A small boat is carried by a flexible strap on its hatch, and each end of the strap disappears under a cap. That cap is your part; we need 2,000 a year.

Datum is the hatch's flat top under the cap's middle, with x pointing away from the strap. The strap is 21 mm wide and 4 thick and lies on the hatch. Its end reaches x 2.8 at rest and has a lengthwise slot 6.2 wide, by which it must slide 7 mm toward the handle's middle and then hold. The slot's inner end is at x -11.5 at rest, over a 3.4 mm hole in the hatch. At x 7 an M4 x 25 thumb screw with a 15 mm knob passes down through cap and hatch, and has to reach 11.5 mm below the hatch's top. Lifting pulls the strap with 48 N at about 39 degrees. It lives outdoors, in wet hands.

The cap must hide the strap's end, let it slide and then stop it. I mould it in ABS as a hollow shell, 32 x 27 x 9.5 mm with walls of 1.4 to 2 mm. At that height the thumb screw reaches 15.5 mm below the hatch's top, 4 more than it needs.

A 5.8 mm boss at x -11.5 runs through the strap's slot down to the hatch, where a tapping screw from below pulls it tight. It is therefore held at both ends. The strap lies level at the boss and only turns upward round the window's top edge, so with no help from friction the boss takes the whole pull: 48 N over its 20 mm² gives 2.4 MPa in shear, still little for ABS.

The strap leaves by a window 22.2 wide and 5.6 high, which gives it room to tilt. Two ribs stop 0.3 mm above the strap and keep its end flat as it slides. A second boss, 7.6 mm, guides the thumb screw and carries its clamping load to the hatch. Walls and bosses have draft, and the core forms window and holes, so the mould needs no slides. The outside steps in twice toward the top.

The model, in FreeCAD:

```python
"""Handle cap. Its middle is the origin; the strap comes in from -x."""

import math

import FreeCAD as App
import Part
from FreeCAD import Vector

STRAP_W = 21
STRAP_T = 4
CAP_X, CAP_SIZE, CAP_H, CAP_WALL = 86, (32, 27), 9.5, 1.8  # CAP_X and the two screws: from the handle's middle
CAP_STEPS = [(0, 3, 0), (3, 6.2, 0.4), (6.2, CAP_H, 0.8)]  # from and to what height, and how far set in
CAP_SCREW_X, KNOB_X = 74.5, 93
CAP_BOSSES = [(CAP_SCREW_X, 5.8), (KNOB_X, 7.6)]  # place and diameter
PILOT = 2.3


def prism(points, direction):
    """A closed outline, extruded."""
    return Part.Face(Part.makePolygon(points + points[:1])).extrude(direction)


def rounded_block(length, width, radius, low, high, taper):
    """A block with rounded corners that narrows towards its top."""
    inset = (high - low) * math.tan(math.radians(taper))
    a, b = length / 2, width / 2
    cx, cy = a - radius, b - radius  # the corners' axes
    along_x = prism(
        [Vector(-cx, -b, low), Vector(-cx, b, low), Vector(-cx, b - inset, high), Vector(-cx, inset - b, high)],
        Vector(2 * cx, 0, 0),
    )
    along_y = prism(
        [Vector(-a, -cy, low), Vector(a, -cy, low), Vector(a - inset, -cy, high), Vector(inset - a, -cy, high)],
        Vector(0, 2 * cy, 0),
    )
    corners = []
    for x, y, angle in ((cx, cy, 0), (-cx, cy, 90), (-cx, -cy, 180), (cx, -cy, 270)):
        centre = Vector(x, y, low)
        corner = Part.makeCone(radius, radius - inset, high - low, centre, Vector(0, 0, 1), 90)
        corner.rotate(centre, Vector(0, 0, 1), angle)
        corners.append(corner)
    return along_x.multiFuse([along_y] + corners).removeSplitter()


def edges_at_top(shape, z):
    return [e for e in shape.Edges if e.BoundBox.ZMin > z - 0.01]


def cap_room():
    """The hollow of a cap, with the window that the strap leaves by."""
    height = CAP_H - CAP_WALL
    room = rounded_block(
        CAP_SIZE[0] - 2 * CAP_WALL - 0.4, CAP_SIZE[1] - 2 * CAP_WALL - 0.4, 1, 0, height, 2
    )
    room = room.makeFillet(0.7, edges_at_top(room, height))
    x = -CAP_SIZE[0] / 2 - 3
    half, top = (STRAP_W + 1.2) / 2, STRAP_T + 1.6
    half_top = half - top / math.tan(math.radians(86))
    window = prism(
        [Vector(x, -half, 0), Vector(x, half, 0), Vector(x, half_top, top), Vector(x, -half_top, top)],
        Vector(8, 0, 0),
    )
    return room.fuse(window).removeSplitter()


steps = [
    rounded_block(CAP_SIZE[0] - 2 * inset, CAP_SIZE[1] - 2 * inset, 3 - inset, low, high, 2)
    for low, high, inset in CAP_STEPS
]
cap = steps[0].multiFuse(steps[1:]).removeSplitter()
cap = cap.makeChamfer(1.2, edges_at_top(cap, CAP_H))
cap = cap.cut(cap_room())

for x, d in CAP_BOSSES:
    boss = Part.makeCone(d / 2 - 0.1, d / 2 + 0.05, CAP_H - 1, Vector(x - CAP_X, 0, 0))
    cap = cap.fuse(boss).removeSplitter()

# the knob's boss, where it meets the ceiling
knob_root = Vector(KNOB_X - CAP_X, 0, CAP_H - CAP_WALL)
cap = cap.makeFillet(0.5, [e for e in cap.Edges if e.CenterOfMass.distanceToPoint(knob_root) < 0.01])

for y in (-7, 7):  # ribs that keep the strap's end down as it slides
    low, high = STRAP_T + 0.3, CAP_H - 1
    outlines = []
    for z, inset in ((low, (high - low) * math.tan(math.radians(1))), (high, 0)):
        dx, dy = 12 / 2 - inset, 1.2 / 2 - inset
        outlines.append(Part.makePolygon([
            Vector(-4 - dx, y - dy, z),
            Vector(-4 + dx, y - dy, z),
            Vector(-4 + dx, y + dy, z),
            Vector(-4 - dx, y + dy, z),
            Vector(-4 - dx, y - dy, z),
        ]))
    cap = cap.fuse(Part.makeLoft(outlines, True, True))

cap = cap.cut(Part.makeCone(PILOT / 2 + 0.05, PILOT / 2 - 0.05, CAP_H - 1.3, Vector(CAP_SCREW_X - CAP_X, 0, 0)))
cap = cap.cut(Part.makeCone(2.35, 2.2, CAP_H, Vector(KNOB_X - CAP_X, 0, 0)))

result = cap.removeSplitter()
Part.show(result)
```
